- Holds a robot's bend joint and its motor behind the tool head. Datum: bend axis is y at x = 0; forearm toward −x; z down.
- Forearm flange: Ø230, face x = −406, spigot Ø147.9 × 4, 13 M10 on Ø208, and on that circle a Ø8 dowel, 10 proud, at y = 104.
- Bend reducer: seat y = 106; flange Ø190; spigot Ø156, 54 toward +y; 16 M8 on Ø173. Input shaft's bearing Ø42 × 12 ends at y = 185.
- Motor: 100 square, axis x = −246.4, y from 156 to −42, on a sliding plate at y = 156. Plugs face −x and must be reachable.
- Belt to the shaft runs at y 175 to 195, under a cover.
- Head's motor swings within radius 178, y ±50; its power plug within radius 87, out to y = −98.5.
- Lead plate: 54 × 116, at x −268, y −96.5, with a tab 24 × 64 toward the head for the leads' clamp.
- Guard of 5 mm sheet: two M4 on the front of the motor's box, at y = −76, z = −15 and 7.
- Loads: 2640 N m at the roll joint, 2670 at the bend joint; 2060 N, 530 ahead.
- Each kilogram costs the shoulder 20 N m.
- Hosed; 300 yearly.

Weight here loads every joint behind it, so the body is aluminium A356, sand cast round cores and aged to T6.

One cheek, 72 mm thick, carries the reducer. A second would block the side from which the head is fitted. The motor lies across a box with 13 mm walls, and its front is hollowed to let the head's motor swing.

A neck 140 mm square with 16 mm walls leads to the forearm flange. The motor's plugs lie inside it, so its top has a hand hole, 80 × 60 mm. This is the neck's weak place; the hole has round ends, since square corners would concentrate the stress.

On the belt side a raised nose holds the input shaft's bearing close to the pulley. The joint and cover faces, the washers' seats, the reducer's bore and the bearing seat are milled; the rest stays as cast.

The part in build123d (millimetres):

```python
"""Wrist body. A4 is the roll joint, A5 the bend joint and A6 the tool's, in the head; A1 and A2 are the robot's first two."""

import math
from functools import cache
from typing import NamedTuple
from build123d import *

FOREARM = 1564
DRAFT, LEAD = 1, 1                      # draft of castings in degrees, lead-in chamfer of seats
PITCH = {3: 0.5, 4: 0.7, 5: 0.8, 6: 1, 8: 1.25, 10: 1.5, 12: 1.75, 16: 2, 20: 2.5}
CLEAR = {3: 3.4, 4: 4.5, 5: 5.5, 6: 6.6, 8: 9, 10: 11, 12: 13.5, 16: 17.5, 20: 22}
DOWEL = (8, 20)                         # ISO 2338, pressed in by half its length
ZERO_PINS = (12, 8, 6)                  # reamed holes that a pin or a two-pin gauge lines up at a joint's zero: A2, A1, the others


class Holes(NamedTuple):
    """Holes of one size; each place has its z pointing out of the work."""
    places: list
    d: float
    depth: float
    kind: str = "drill"     # drill, tap, ream or sink (for an ISO 10642 head)
    fine: float = 0         # pitch of a fine thread

    @property
    def pitch(self):
        return self.fine or PITCH[self.d]


class Seat(NamedTuple):
    """A stepped bore below a plane: (diameter, depth, lead-in) for each step."""
    plane: Plane
    steps: list


class Motor(NamedTuple):
    """AC servo with brake and encoder; z = 0 is the flange face, the shaft points to -z, the sockets to +x."""
    square: float
    flange: float
    corner: float
    body: float
    notch: float
    stator: float
    brake: float
    encoder: tuple      # diameter, top, reach of its socket
    pilot: float
    pcd: float
    screw: int
    shaft: tuple        # diameter, length
    key: tuple          # ISO 773: width, height above the shaft


class Reducer(NamedTuple):
    """Two-stage cycloidal unit; z = 0 is the seat of the case's flange, the carrier's face looks to +z."""
    flange: tuple       # diameter, height
    spigot: tuple       # diameter, length
    neck: tuple         # diameter, top
    carrier: tuple      # diameter, top
    race: float         # section of the main bearings
    case_screws: tuple  # count, size, pitch circle
    carrier_screws: tuple   # angles, size, pitch circle
    input: float        # diameter of the input gear or sleeve
    dowel: tuple        # in the carrier's face: angle, pitch circle
    ways: tuple = ()    # three openings that let grease through the carrier: diameter, pitch circle


WRIST_MOTOR = Motor(100, 10, 134, 100, 16, 146, 170, (84, 198, 46), 95, 115, 8, (19, 45), (6, 2.5))
ROLL = Reducer((228, 16), (196, 50), (194, 24), (172, 30), 8, (16, 8, 212), (range(15, 360, 30), 10, 124), 56, (180, 124))
BENDER = Reducer((190, 12), (156, 54), (152, 20), (128, 28), 7, (16, 8, 173), ([way * a for way in (1, -1) for a in range(32, 180, 25)], 12, 96), 25, (180, 96))
BELT_CENTRES = 246.4                    # for a belt of 760
ROLL_SEAT = 1108
ROLL_FLANGE = (230, 20)
WRIST_FOOT = ROLL_SEAT + ROLL.carrier[1] + ROLL_FLANGE[1] - FOREARM
WRIST_FLANGE = (115, 24)
NECK = 70
WRIST_WALL = 13
WRIST_PILOT = 148
NEAR_FACE, CHEEK_IN, BEND_SEAT, CHEEK_OUT = -95, 84, 106, 156
POT, NOSE = (164, 14), (58, 29)         # on the cheek inside the belt cover, round the A5 reducer's tail and its input bearing: diameter, height
CHEEK = [(0, 0, 102), (-258, 0, 85)]
WRIST_BOX = [(-300, -55, 23), (-176, -57, 21), (-154, -26, 22), (-154, 26, 22), (-176, 57, 21), (-300, 55, 23)]
SWING, SWING_WIDTH = 178, 124           # trough in which the A6 motor swings
PLATE_X, WRIST_PLATE, PLATE_PAD = -268, (54, 116), 1.5      # the plate lies on a milled pad
HAND_HOLE, HAND_RIM = (84, 104), 12     # cover on top of the neck, over the A5 motor's plugs
HAND_WINDOW = [size - 2 * HAND_RIM for size in HAND_HOLE[::-1]]     # under it, with round ends, as the neck carries the payload
WRIST_SLEEVE = 30


def sin(a):
    return math.sin(math.radians(a))


def cos(a):
    return math.cos(math.radians(a))


def facing(way, x=0, y=0, z=0, x_dir=None):
    """A plane through a point that looks along an axis: "+X", "-Y" and so on."""
    z_dir = [(1 if way[0] == "+" else -1) * (way[1] == a) for a in "XYZ"]
    return Plane((x, y, z), x_dir=x_dir or ((0, 1, 0) if way[1] == "X" else (1, 0, 0)), z_dir=z_dir)


def side(y):
    """The plane at y in which x and z are drawn; it looks to -y."""
    return facing("-Y", y=y)


def polar(plane, pcd, angles):
    return [plane.location * Rot(0, 0, a) * Pos(pcd / 2, 0, 0) for a in angles]


def ring(plane, count, pcd):
    return polar(plane, pcd, [360 * (k + 0.5) / count for k in range(count)])


def spots(plane, points):
    return [plane.location * Pos(*p) for p in points]


def corners(plane, a, b):
    return spots(plane, [(i * a / 2, j * b / 2) for i in (-1, 1) for j in (-1, 1)])


def lifted(places, by):
    return [p * Pos(0, 0, by) for p in places]


def on_rim(plane, radius, angle, z=0):
    """A place on a cylinder about the plane's normal, looking outward."""
    return plane.location * Rot(0, 0, angle) * facing("+X", radius, 0, z).location


def case_places(r, plane):
    return ring(plane, r.case_screws[0], r.case_screws[2])


BEND_PLANE = side(BEND_SEAT)
BEND_MOTOR_PLANE = facing("-Y", -BELT_CENTRES, CHEEK_OUT, 0, (-1, 0, 0))


def profile(points, plane=Plane.XY):
    """A face through (u, v) corners; a third number rounds that corner."""
    area = sum(a[0] * b[1] - a[1] * b[0] for a, b in zip(points, [*points[1:], points[0]]))
    face = Face(Wire.make_polygon([p[:2] for p in points][::1 if area > 0 else -1]))
    for u, v, *radius in points:
        if radius:
            face = face.fillet_2d(radius[0], [min(face.vertices(), key=lambda c: math.hypot(c.X - u, c.Y - v))])
    return plane * face


def contour(circles, plane=Plane.XY, inset=0):
    """A face bounded by arcs of (u, v, radius) and their tangents, anticlockwise; a negative radius is hollow."""
    circles = [(Vector(u, v), r - inset) for u, v, r in circles]
    pairs = list(zip(circles, circles[1:] + circles[:1]))
    normals = [math.degrees(math.atan2((b - a).Y, (b - a).X) - math.acos((ra - rb) / (b - a).length)) for (a, ra), (b, rb) in pairs]
    edges = []
    for k, ((a, ra), (b, rb)) in enumerate(pairs):
        start, end = normals[k - 1], normals[k]
        turn = (end - start) % 360 - (360 if ra < 0 else 0)
        edges.append(Edge.make_three_point_arc(*(a + Vector(cos(t), sin(t)) * ra for t in (start, start + turn / 2, end))))
        edges.append(Edge.make_line(a + Vector(cos(end), sin(end)) * ra, b + Vector(cos(end), sin(end)) * rb))
    return plane * Face(Wire(edges))


def oblong(a, b, r, plane=Plane.XY):
    return profile([(-a / 2, -b / 2, r), (a / 2, -b / 2, r), (a / 2, b / 2, r), (-a / 2, b / 2, r)], plane)


def stadium(length, width, plane=Plane.XY):
    return contour([((width - length) / 2, 0, width / 2), ((length - width) / 2, 0, width / 2)], plane)


def turned(points, plane=Plane.XY):
    """The solid that a profile of (radius, z) sweeps about the plane's normal."""
    return plane * Solid.revolve(profile(points, Plane.XZ), 360, Axis.Z)


def rod(d, z0, z1, plane=Plane.XY):
    return Solid.make_cylinder(d / 2, z1 - z0, plane.offset(z0))


def hole_shape(h):
    """What the drill, and the tap or countersink after it, leave."""
    r, depth, mouth = h.d / 2, h.depth, [(h.d / 2, 0)]
    if h.kind == "tap":
        r, depth = (h.d - h.pitch) / 2, h.depth + 3 * h.pitch
        mouth += [(h.d / 2, -h.depth), (r, -h.depth)]
    if h.kind == "sink":
        r = CLEAR[h.d] / 2
        mouth = [(1.12 * h.d, 0), (r, r - 1.12 * h.d)]
    return turned([(0, 0), *mouth, (r, -depth), (0, -depth - 0.6 * r)])


def drill(*sets):
    for h in sets:
        shape = hole_shape(h)
        add([shape.moved(p) for p in h.places], mode=Mode.SUBTRACT)


def seat_shape(seat):
    points, top = [(0, 0)], 0
    for d, depth, lead in seat.steps:
        points += [(d / 2 + lead, -top), (d / 2, -top - lead)] if lead else [(d / 2, -top)]
        points.append((d / 2, -depth))
        top = depth
    return turned([*points, (0, -top)], seat.plane)


def bore(*seats):
    for seat in seats:
        add(seat_shape(seat), mode=Mode.SUBTRACT)


def dowel_holes(places, pressed=False):
    return Holes(places, DOWEL[0], DOWEL[1] / 2 + (0.5 if pressed else 2), "ream")


def zero_hole(place, depth=8):
    return Holes([place], ZERO_PINS[2], depth, "ream")


def turned_over(places):
    return [p * Rot(180, 0, 0) for p in places]


def level(shape, plane):
    """The edges of a shape that lie in a plane."""
    return [e for e in shape.edges() if all(abs(plane.to_local_coords(e @ t).Z) < 1e-3 for t in (0, 0.3, 0.6))]


def saddle_places(d, plane):
    return spots(plane, [(-d / 2 - 10, 0), (d / 2 + 10, 0)])


def grease_holes(places, depth):
    return [Holes(places, 10, 13, "tap"), Holes(places, 5 if depth <= 50 else 7, depth)]


FOOT_PLANE = facing("+X", WRIST_FOOT)
WRIST_PCD, WRIST_ANGLES = 208, (58, 74, 90, 106, 122, 168, 180, 192, 238, 254, 270, 286, 302)      # where a straight driver passes the box and the cheek
WRIST_SCREWS = polar(FOOT_PLANE, WRIST_PCD, WRIST_ANGLES)
WASHER_SEAT = (186, 3)
CHEEK_PLANE = facing("+Y", y=CHEEK_OUT)
COVER_POINTS = [(94, 0), (13, -93), (13, 93), (-124, -86), (-124, 86), (-258, -77), (-258, 77), (-335, 0)]
MOTOR_PLATE_POINTS = [(-308, -26), (-308, 26), (-180, -16), (-180, 16)]     # the last two lie between the belt's spans
PLATE_PLANE = facing("-Y", PLATE_X, NEAR_FACE - PLATE_PAD)
PLATE_SCREWS = corners(PLATE_PLANE, WRIST_PLATE[0] - 12, WRIST_PLATE[1] - 12)
PLATE_CLAMP = Plane(PLATE_PLANE.location * Pos(42, 0) * Rot(0, 0, 90))
GUARD_PLANE = Plane(Pos(WRIST_BOX[2][0] + WRIST_BOX[2][2], CHEEK_IN) * Rot(0, 0, -DRAFT) * facing("+X", 0, -160).location)
GUARD_POINTS = [(0, -15), (0, 7)]
HAND_PLANE = facing("-Z", -328, 0, -78.5)
HAND_SCREWS = corners(HAND_PLANE, HAND_HOLE[0] - HAND_RIM, HAND_HOLE[1] - HAND_RIM)
WRIST_GREASE = [on_rim(BEND_PLANE, CHEEK[0][2] - 0.5, a, -40) for a in (-70, 70)]
WRIST_SEATS = {
    "foot": Seat(FOOT_PLANE.reverse(), [(WRIST_PILOT, 5, LEAD)]),
    "case": Seat(side(CHEEK_IN), [(BENDER.flange[0] + 4, BEND_SEAT - CHEEK_IN, 0), (BENDER.spigot[0], BEND_SEAT - CHEEK_IN + BENDER.spigot[1] + 3, LEAD)]),
    "bearing": Seat(CHEEK_PLANE.offset(NOSE[1]), [(41.99, 12, 0.5), (37, 20, 0.5), (30, 23, 0)]),     # 6004, K7, and the lip seal behind it
}
WRIST_HOLES = [Holes(lifted(WRIST_SCREWS, WRIST_FLANGE[1]), CLEAR[10], WRIST_FLANGE[1] + 1), Holes(case_places(BENDER, BEND_PLANE), 8, 21, "tap"),
               Holes(spots(CHEEK_PLANE, COVER_POINTS), 5, 14, "tap"), Holes(spots(CHEEK_PLANE, MOTOR_PLATE_POINTS), 6, 14, "tap"),
               Holes(PLATE_SCREWS + saddle_places(WRIST_SLEEVE, PLATE_CLAMP), 4, 16, "tap"), Holes(HAND_SCREWS, 4, 18, "tap"), Holes(spots(GUARD_PLANE, GUARD_POINTS), 4, 11, "tap"),
               *grease_holes(WRIST_GREASE, 25), dowel_holes(turned_over(polar(FOOT_PLANE, WRIST_PCD, [0]))), zero_hole(on_rim(BEND_PLANE, CHEEK[0][2], -90, -12))]


def plate_outline(plane=Plane.XY):
    """The wrist's connector plate, with a tab for the harness clamp."""
    a, b = WRIST_PLATE[0] / 2, WRIST_PLATE[1] / 2
    return profile([(-a, -b, 3), (a, -b, 3), (a, -32, 2), (a + 24, -32, 3), (a + 24, 32, 3), (a, 32, 2), (a, b, 3), (-a, b, 3)], plane)


def wrist_neck(wall, x0, x1):
    half = NECK - wall
    return Solid.extrude(profile([(-half, -half, 16), (half, -half, 34), (half, half, 34), (-half, half, 16)], facing("+X", x0)), (x1 - x0, 0, 0))


def wrist_box(wall):
    """The box round the A5 motor, bevelled toward the neck and hollowed toward the head for the A6 motor's swing."""
    with BuildPart() as p:
        extrude(contour(WRIST_BOX, side(CHEEK_IN), wall), CHEEK_IN - NEAR_FACE - wall, taper=DRAFT)
        if not wall:
            fillet(level(p.part, side(NEAR_FACE)), 6)
        bevel = [(PLATE_X - 30 + wall / 2, NEAR_FACE + wall), (-330, 4 - NECK + 1.4 * wall), (-330, NEAR_FACE - 5), (PLATE_X - 30, NEAR_FACE - 5)]
        extrude(profile(bevel, Plane.XY.offset(-100)), 200, (0, 0, 1), mode=Mode.SUBTRACT)
        add(rod(2 * (SWING + wall), -CHEEK_IN, SWING_WIDTH / 2 + 6 * wall, side(0)), mode=Mode.SUBTRACT)
    return p.part


@cache
def wrist_body():
    r, t = WRIST_FLANGE
    with BuildPart() as p:
        extrude(contour(CHEEK, side(CHEEK_IN)), CHEEK_IN - CHEEK_OUT, taper=DRAFT)
        add(wrist_box(0))
        extrude(plate_outline(PLATE_PLANE), -PLATE_PAD - 1)
        add(wrist_neck(0, WRIST_FOOT + 5, -300))
        extrude(oblong(*HAND_HOLE, 6, HAND_PLANE), -26)
        add([rod(2 * r, 0, t, FOOT_PLANE), rod(WASHER_SEAT[0], t, t + WASHER_SEAT[1], FOOT_PLANE)])
        add(turned([(0, 0), (POT[0] / 2, 0), (POT[0] / 2, POT[1]), (NOSE[0] / 2 + 1, POT[1], 2), (NOSE[0] / 2, NOSE[1]), (0, NOSE[1])], CHEEK_PLANE))
        rib = [(-104, CHEEK_IN), (-SWING - 3, CHEEK_IN), (-SWING - 3, SWING_WIDTH / 2 - 4)]
        extrude(profile(rib), 22, both=True)
        extrude(profile([(-140, NEAR_FACE + 4), (-108, NEAR_FACE + 4, 4), (-108, NEAR_FACE + 22, 4), (-140, NEAR_FACE + 28)], Plane.XY.offset(18)), 8)      # beside the guard
        add(turned([(0, -3), (12, -3), (9, 4, 1), (0, 4)], facing("+Z", -340, 0, NECK)))
    return p.part


@cache
def wrist_room():
    """Room for the A5 motor and the leads, open to the foot, the belt side, the hand hole and the connector plate."""
    m = WRIST_MOTOR
    with BuildPart() as p:
        add(wrist_box(WRIST_WALL))
        add(wrist_neck(WRIST_WALL + 3, WRIST_FOOT - 30, -290))
        extrude(oblong(m.square + 6, m.square + 6, 14, BEND_MOTOR_PLANE.offset(-30)), 110)
        extrude(oblong(50, 34, 8, Plane(BEND_MOTOR_PLANE.offset(-30).location * Pos(m.square / 2 - 4, 0))), 140)      # way in for its power socket
        extrude(oblong(WRIST_PLATE[0] - 20, WRIST_PLATE[1] - 24, 8, PLATE_PLANE.offset(-20)), 50)
        extrude(stadium(*HAND_WINDOW, Plane(HAND_PLANE.offset(-45).location * Rot(0, 0, 90))), 65)
        extrude(oblong(66, 134, 12, side(CHEEK_OUT + 30).shift_origin((-135, CHEEK_OUT + 30, 0))), 78)
    return p.part


with BuildPart() as p:
    add(wrist_body())
    add(wrist_room(), mode=Mode.SUBTRACT)
    bore(*WRIST_SEATS.values())
    drill(*WRIST_HOLES)

result = p.part
```
